Winding for a current transformer's secondary: 15 turns, in series with a second one.

It sits on a bobbin whose barrel is 18.8 x 25.8 mm with 1.5 mm corners. Datum: the barrel's axis, at the inner face of the lower flange. The upper flange is 22.4 mm above. Both flanges measure 25.5 x 35.6 mm, and the winding must stay inside them with 0.3 mm left for tape. Start and finish both leave through one 10 mm slot in the upper flange and serve as the leads, so they must bend by hand.

Current is 5 A, or 6 A without end. A fault can drive up to 300 A for one second. At the ratio test we need to trim the turns by less than a whole one. Ambient is an indoor panel. Make 40,000 a year.

Four enamelled copper wires of 0.8 mm, wound side by side, give 2 mm². That is 3 A/mm² at 6 A, and 300 A for a second heats it by about 160 K if it starts at a warm 60 °C, since copper's resistance climbs on the way. A single 1.6 mm wire has the same copper, but it is stiff round a 1.5 mm corner, and two layers of it, with the tape, would stand past the flange. Four strands also allow the trim: taking one strand back a turn changes the coil by a quarter turn.

With enamel, a turn is about 3.5 mm wide, so a layer holds six at most and two layers only twelve. Three layers of five turns it is, 2.7 mm thick. After an odd number of layers the finish is at the bottom, and it must run back up to the slot. I leave 0.9 mm more at front and rear for that. The outside is then 24.2 x 33 mm, inside the flanges with room for tape.

The part in CadQuery (millimetres):

```python
"""Coil."""

import cadquery as cq

COIL_BUILD = 2.7
COIL_RETURN = 0.9  # room in front and behind for the third layer's end to run back up
BARREL_W = 18.8
BARREL_L = 25.8
BARREL_R = 1.5
BOBBIN_H = 25
FLANGE_T = 1.3
COIL_H = BOBBIN_H - 2 * FLANGE_T

inner = (
    cq.Workplane("XY")
    .rect(BARREL_W, BARREL_L)
    .extrude(COIL_H)
    .edges("|Z")
    .fillet(BARREL_R)
)
outer = (
    cq.Workplane("XY")
    .rect(BARREL_W + 2 * COIL_BUILD, BARREL_L + 2 * (COIL_BUILD + COIL_RETURN))
    .extrude(COIL_H)
    .edges("|Z")
    .fillet(BARREL_R + COIL_BUILD)
)
winding = outer.cut(inner)

result = winding
```
